A robot's wheel hub slides onto a 17 mm axle and is kept there by one M6 button-head screw in the axle's end. The screw's head is 10.5 mm across and would pull through the hub's 17 mm bore, so a plate is needed between them.

The hub has a round recess at its outer end, 26 mm across and 7 mm deep, concentric with the bore. The axle stops 1 mm below the recess's floor. The screw clamps with up to 5 kN. Compared with that, the wheel's outward pull of about 100 N is nothing. The plate sees wet grass and is taken off whenever a wheel is changed. Yearly need: 40.

The plate bridges the gap between the screw's head and the edge of the hub's bore, 3.25 mm in radius. With 5 kN on a 33 mm circumference, a 4 mm plate sees roughly 185 MPa in bending. C45 steel takes that with room to spare.

At 24 mm across it drops into the 26 mm recess with 1 mm a side, and bears on the hub from 17 mm outward. Because the axle ends 1 mm lower, the clamp force goes into the hub and not onto the axle's end. The hole is 6.6 mm, normal clearance for M6.

It is turned from bar and faced on its back, so that it seats flat. The outer edge has a 1 mm chamfer. Powder coating would keep off the wet but not hold the clamp force. It is some 0.08 mm thick and creeps under the screw's head and on the seat, while 5 kN stretches so short a screw by only about 0.01 mm. So the plate is zinc-plated, 8 µm thick. The hub's designer is asked to keep paint off two faces: the whole floor of the recess, and the inner face out to 22 mm across, where the same 5 kN presses it against the axle's 20 mm shoulder. Both are bare steel, and get a smear of grease whenever the wheel is fitted.

The model, in CadQuery:

```python
"""End plate. Zinc-plated, 8 µm; paint would creep under the clamp force."""

import cadquery as cq

CLEAR = {3: 3.4, 4: 4.5, 5: 5.5, 6: 6.6, 8: 9}
END_PLATE_D, END_PLATE_T = 24, 4

plate = (
    cq.Workplane("XY")
    .circle(END_PLATE_D / 2)
    .extrude(END_PLATE_T)
    .faces("<Z")
    .edges()
    .chamfer(0.3)
    .faces(">Z")
    .edges()
    .chamfer(1)
    .faces(">Z")
    .workplane()
    .hole(CLEAR[6])
)

result = plate
```
